- Strengthens the tab by which a throwaway delivery box hangs under a drone.
- Box: 1.5 mm card. The tab is 290 mm wide and stands 33 mm above the end wall's top edge, in the same plane.
- Two hook fingers, each 50 mm wide, pass through the tab 60 mm either side of its middle. They bear upward on slot edges 11 mm above the wall's top edge. The tab's slots are 58 x 10 mm.
- Inside the end wall, glued corner flaps cover everything beyond 137 mm from the middle.
- The lid's opening takes at most 3.5 mm of thickness at the tab.
- Load: 72 N on the tab in a 2.5 g jolt, 36 N at each finger.
- Cost: cents. At least 100 a year; used outdoors, perhaps damp.

Hooks pull hardest on the strip of card above each slot, so a second layer goes exactly there. It is the box's own 1.5 mm card, cut flat by laser and glued to the inside of the wall. The two layers make 3 mm and still pass the lid.

The piece repeats the tab's slots and reaches its top edge, which leaves 22 mm of card above each finger. Treated as a beam 58 mm long, that strip carries 36 x 58/8 = 261 N mm. Over 3 x 22²/6 = 242 mm³ this is 1.1 MPa.

It also runs 40 mm down the wall below the tab's root. The glue there spreads the pull into the box's side, and the root, where the tab would tear off, is doubled as well.

A width of 260 mm covers both slots with 41 mm beyond each, and stays 7 mm clear of the corner flaps. Slot corners have a 2 mm radius against tearing.

The model, in build123d:

```python
"""Tab doubler, lying flat: y points up the tab, and the origin is the middle of the end wall's top edge."""

from build123d import *

BAY_Z = 306
PIVOT_Z = 6
RAIL_T = 1.5
RAIL_DROP = 32.5
FINGER_Y = 60
BOX = (370, 355, 253)
BOX_Z = 17
CARD_T = 1.5
TAB_W, TAB_H, TAB_SLOT = 290, 33, (58, 10)
X = Vector(1, 0, 0)
Z = Vector(0, 0, 1)
CUT = Mode.SUBTRACT
SIDES = (1, -1)


def span(size, middle=0):
    return middle - size / 2, middle + size / 2


def outline(points, plane=Plane.XY, r=0):
    with BuildSketch(plane) as sketch:
        with BuildLine():
            Polyline(*points, close=True)
        make_face()
        if r:
            fillet(sketch.vertices(), r)
    return sketch.sketch


def rectangle(u, v, plane=Plane.XY, r=0):
    return outline([(u[0], v[0]), (u[1], v[0]), (u[1], v[1]), (u[0], v[1])], plane, r)


def pad(x, y, z, r=0, along=Z, mode=Mode.ADD):
    """A rectangle extruded between these limits, with its edges along one axis rounded."""
    plane, u, v, w = (Plane.XY, x, y, z) if along is Z else (Plane.YZ, y, z, x) if along is X else (Plane.ZX, z, x, y)
    extrude(rectangle(u, v, plane.offset(min(w)), r), abs(w[1] - w[0]), dir=along, mode=mode)


def pocket(x, y, z, r=0, along=Z):
    pad(x, y, z, r, along, CUT)


SLOT_TOP = BAY_Z + PIVOT_Z - RAIL_DROP + RAIL_T - BOX_Z

slot = SLOT_TOP - BOX[2]
with BuildPart() as part:
    pad(span(TAB_W - 30), (-40, TAB_H), (0, CARD_T), 5)
    for side in SIDES:
        pocket(span(TAB_SLOT[0], side * FINGER_Y), (slot - TAB_SLOT[1], slot), (0, CARD_T), 2)

result = part.part
```
